Closing the back of a servo motor, this part carries the rear shaft bearing and the encoder's mounting. The housing is 110 mm square outside, its corners cut back to a 108 mm barrel beyond 36 mm from the centre lines. From the housing's rear face, counted rearward, this part meets a 101 H7 bore 6 mm deep, with M5 threads 29 mm right of the axis and 48 mm above it as seen from behind, repeated every 90 degrees; a 6203 bearing (40 x 12) from -6 to 6, which must slide and needs a 2 mm gap behind it for a wave washer; and a 14 mm shaft tail. The encoder cover starts at 13 with an 84 mm bore, held by four M4 screws on a 102 mm circle from 30 degrees above the horizontal on the right, in the same view, and a spring plate lies at 18 on two M3 screws, 60 mm apart on the horizontal. Both joints take 1.5 mm O-rings against coolant mist; the bearing brings 224 N across and 108 N along, in 20,000 motors a year.

Bearing seat and housing spigot must share one axis, or the rotor runs off centre in the stator. I die-cast the shield in A380 and turn spigot, joint face and bearing seat in one chucking.

The seat is 40.02 mm, so the outer ring can slide as the frame warms. Its floor at 8 leaves the washer's 2 mm behind the bearing. A boss reaching 8 mm into the motor surrounds the whole ring, while the plate around it is hollowed to 4 mm and stiffened by six ribs.

The outline follows the housing, with its corners cored out from the joint side, where the housing covers the pockets. The M5 heads sink 6 mm and end below the rear face. Two cast posts bring the spring plate's M3 threads up to 18. All threads are blind, so no screw opens a path for coolant.

The part in build123d (millimetres):

```python
"""Rear shield."""

from math import cos, radians, sin, tan
from build123d import *

FRAME = 110
SHIELD_T = 13
STOCK = 0.5  # on the machined faces of die castings
DRAFT, CORE_DRAFT = 1, 3
LEAD_IN = 0.5
CLEAR = {3: 3.4, 4: 4.5, 5: 5.5}
PITCH = {2: 0.4, 3: 0.5, 4: 0.7, 5: 0.8, 6: 1}
TIE_SPOT = (29, 48)  # four M5, in a pinwheel
REGISTER_D = 101
SPIGOT_L, SPIGOT_PLAY = 5, 0.04
GLAND_W = 2.15
GLAND_DEPTH = 1.2
GLAND_FROM = 1.2
RIB_W = 3
LUG, BARREL_R = 36, 54
REAR_BEARING = (17, 24.4, 40, 12)
BOSS_H, SEAT_FLOOR, SEAT_PLAY, SHIELD_BORE = 8, 8, 0.02, 18
TIE_SINK, TIE_SINK_DEPTH = 9.5, 6
COVER_REGISTER = 84
COVER_CIRCLE = 102
COVER_THREAD, COVER_DRILL = 8.5, 10
SMALL_THREAD = 7.5
SMALL_DRILL = 9.5
PLATE_CIRCLE = 60
BASE = (Align.CENTER, Align.CENTER, Align.MIN)
TOP = (Align.CENTER, Align.CENTER, Align.MAX)


def polar(r, angle):
    return (r * cos(radians(angle)), r * sin(radians(angle)))


def turned(point, angle):
    c, s = polar(1, angle)
    return (point[0] * c - point[1] * s, point[0] * s + point[1] * c)


def circle_of(d, count, first=0):
    return [polar(d / 2, first + 360 * k / count) for k in range(count)]


TIE_SPOTS = [turned(TIE_SPOT, 90 * k) for k in range(4)]
COVER_SPOTS = circle_of(COVER_CIRCLE, 4, 30)
PLATE_SPOTS = circle_of(PLATE_CIRCLE, 2)


def outline(corners, plane=Plane.XY):
    """A closed sketch through (x, y) or (x, y, corner radius)."""
    with BuildSketch(plane) as sketch:
        with BuildLine():
            Polyline([c[:2] for c in corners], close=True)
        make_face()
        for radius in sorted({c[2] for c in corners if len(c) > 2}):
            spots = [Vector(c[:2]) for c in corners if c[2:] == (radius,)]
            fillet([v for v in sketch.vertices() if any((Vector(v) - s).length < 1e-4 for s in spots)], radius)
    return sketch.sketch


def half_section(corners):
    """The (radius, z) section of a round piece."""
    return outline(corners, Plane.XZ)


def drafted(sketch, plane, height, angle):
    """A sketch on the plane, drawn along its normal and narrowing by the draft angle."""
    with BuildPart() as prism:
        extrude(plane * sketch, height, dir=plane.z_dir)
        draft([f for f in prism.faces() if abs(f.normal_at().dot(plane.z_dir)) < 0.5], plane, angle)
    return prism.part


def tapped_hole(d, thread, drill):
    """What tap and drill take out under z = 0."""
    core = (d - PITCH[d]) / 2
    with BuildPart() as hole:
        revolve(half_section([(0, 0), (d / 2, 0), (d / 2, -thread), (core, -thread), (core, -drill),
                              (0, -drill - core * tan(radians(20)))]), Axis.Z)
    return hole.part


def spigot(register, face, way):
    """Corners of a spigot with its O-ring groove, from its root to its tip."""
    r, root = (register - SPIGOT_PLAY) / 2, register / 2 - GLAND_DEPTH
    steps = [(r, 0), (r, GLAND_FROM), (root, GLAND_FROM), (root, GLAND_FROM + GLAND_W), (r, GLAND_FROM + GLAND_W),
             (r, SPIGOT_L - LEAD_IN), (r - LEAD_IN, SPIGOT_L)]
    return [(x, face + way * z) for x, z in steps]


LUG_WEDGE = [(5, 52.5), (21.5, 46.9), (21.5, 52.5)]
LUG_WEDGES = [LUG_WEDGE, [(-x, y) for x, y in LUG_WEDGE[::-1]]]
SHIELD_CORING = [*LUG_WEDGES, [(-22.5, 52.5), (-33.5, 52.5), (-33.5, 41)]]


def coring(pockets, plane, depth):
    """The die's blades for these pockets, in all four corners."""
    blades = [drafted(outline([(x, y * plane.y_dir.Y, 1.1) for x, y in pocket]), plane, depth, 2) for pocket in pockets]
    blades = [blade.fillet(0.55, blade.faces().sort_by(Axis(plane.origin, plane.z_dir))[-1].edges()) for blade in blades]
    return [blade.rotate(Axis.Z, 90 * k) for blade in blades for k in range(4)]


def frame_section():
    """The square with relieved corners that housing and rear shield share."""
    with BuildSketch() as section:
        RectangleRounded(FRAME, 2 * LUG, 1)
        RectangleRounded(2 * LUG, FRAME, 1)
        Circle(BARREL_R)
        fillet([v for v in section.vertices() if abs(Vector(v).length - BARREL_R) < 0.01], 1)
    return section.sketch


def rear_shield_casting():
    back, boss, rim = SHIELD_T + STOCK, -BOSS_H - STOCK, -SPIGOT_L - STOCK
    seat, floor, section = SEAT_FLOOR - STOCK, SHIELD_T - 4, frame_section()
    with BuildPart() as casting:
        add(drafted(section, Plane.XY.offset(-STOCK), SHIELD_T + 2 * STOCK, DRAFT))
        Cylinder(50, 4 * SHIELD_T, mode=Mode.SUBTRACT)
        # Bearing boss, hollow inside and both spigots
        revolve(half_section([
            (8.3, seat), (19.1, seat, 1), (19.7, boss), (24, boss), (24.8, floor, 1.5), (47, floor, 1.5), (47.5, rim), (50.9, rim),
            (51.1, -STOCK), (51.1, back), (42.6, back, 0.8), (42.4, back + SPIGOT_L), (38.3, back + SPIGOT_L), (38, SHIELD_T, 1),
            (8.6, SHIELD_T)]), Axis.Z)
        # Six ribs, and the two posts of the encoder's spring plate
        with BuildSketch(Plane.XY.offset(floor + 1)):
            with PolarLocations(35.5, 6):
                Rectangle(26, RIB_W + 1)
        extrude(amount=-10, taper=CORE_DRAFT)
        with Locations([(x, y, floor + 1) for x, y in PLATE_SPOTS]):
            Cone(3.8, 3.5, back + SPIGOT_L - floor - 1, align=BASE)
            Cone(3, 3.3, 4, align=TOP)
        # Cored corners, holes and counterbores
        add(coring(SHIELD_CORING, Plane.XY.offset(-STOCK), 9.5), mode=Mode.SUBTRACT)
        with Locations([(x, y, -STOCK) for x, y in TIE_SPOTS]):
            Cone(2.5, 2.1, 6.5, align=BASE, mode=Mode.SUBTRACT)
        with BuildSketch(Plane.XY.offset(back)):
            with Locations(TIE_SPOTS):
                Circle(TIE_SINK / 2 - 0.3)
        extrude(amount=-TIE_SINK_DEPTH, taper=CORE_DRAFT, mode=Mode.SUBTRACT)
    return casting.part


REAR_SEAT_R = (REAR_BEARING[2] + SEAT_PLAY) / 2
SHIELD_SEAT = [(REAR_SEAT_R + LEAD_IN, -BOSS_H), (REAR_SEAT_R, LEAD_IN - BOSS_H), (REAR_SEAT_R, SEAT_FLOOR),
               (SHIELD_BORE / 2, SEAT_FLOOR), (SHIELD_BORE / 2, SHIELD_T + SPIGOT_L)]

casting = rear_shield_casting()
cover_hole, plate_hole = tapped_hole(4, COVER_THREAD, COVER_DRILL), tapped_hole(3, SMALL_THREAD, SMALL_DRILL)
with BuildPart() as shield:
    add(casting)
    revolve(half_section([*SHIELD_SEAT, *spigot(COVER_REGISTER, SHIELD_T, 1)[::-1], (80, SHIELD_T), (80, 0),
                          *spigot(REGISTER_D, 0, -1), (35, -SPIGOT_L), (35, -BOSS_H)]), Axis.Z, mode=Mode.INTERSECT)
    with Locations([(x, y, SHIELD_T) for x, y in TIE_SPOTS]):
        CounterBoreHole(CLEAR[5] / 2, TIE_SINK / 2, TIE_SINK_DEPTH)
    with Locations([(x, y, SHIELD_T) for x, y in COVER_SPOTS]):
        add(cover_hole, mode=Mode.SUBTRACT)
    with Locations([(x, y, SHIELD_T + SPIGOT_L) for x, y in PLATE_SPOTS]):
        add(plate_hole, mode=Mode.SUBTRACT)

result = shield.part
```
